Three of these, one above another, make the guard rail round each porch of a birdhouse. Positions are from the house's vertical axis, seen from above.

The bar runs along the porch front, where two posts at x ±160 mm present flat faces at y 237.8 mm for it to lie against. The top bar also sits in hooks on the posts with an inside radius of 3.2 mm. It then turns back along the end walls, whose outer faces are at x ±228.5 mm. There each end slides into a pocket, 6.65 mm deep, that covers it from y 110 mm and is closed at 102.4 mm.

The floor under it ends at x ±235 and y 245 mm, and the rail shouldn't overhang it. Birds perch on it, and owners knock it. Weatherproof and light; 60,000 a year.

Hooks and pockets suit a round bar of 6.35 mm, which keeps 0.3 mm of play in the pocket. Laid against the posts, its centre runs at y 241 mm, and its outer side stays inside the floor's edge. The legs lie against the end walls, with centres at x ±231.7 mm, and run back 138 mm to end 0.6 mm short of the pockets' closed ends.

So the bar is a plain U in one plane, with two equal bends. It is the same for all three heights. The bend radius is 13 mm at the centreline, or about one and a half diameters inside, which the rod can take without cracking.

I choose solid aluminium 6061 in the T4 temper: light, free of rust, and softer to bend than T6. The rod is cut and bent, and it is painted together with its rail after welding to the posts.

The model, in CadQuery:

```python
"""Rail bar. The origin is the middle of its front run, on the centreline and 241 mm from the house's axis; +Y points back toward that axis."""

import cadquery as cq

BODY_L = 457
BAR_D = 6.35
BAR_R = 13
BAR_Y = 241
BAR_END = 103
BAR_X = (BODY_L + BAR_D) / 2

path = (
    cq.Workplane("XY")
    .moveTo(-BAR_X, BAR_Y - BAR_END)
    .lineTo(-BAR_X, BAR_R)
    .tangentArcPoint((BAR_R, -BAR_R), relative=True)
    .lineTo(BAR_X - BAR_R, 0)
    .tangentArcPoint((BAR_R, BAR_R), relative=True)
    .lineTo(BAR_X, BAR_Y - BAR_END)
)

result = (
    cq.Workplane("XZ", origin=(-BAR_X, BAR_Y - BAR_END, 0))
    .circle(BAR_D / 2)
    .sweep(path)
)
```
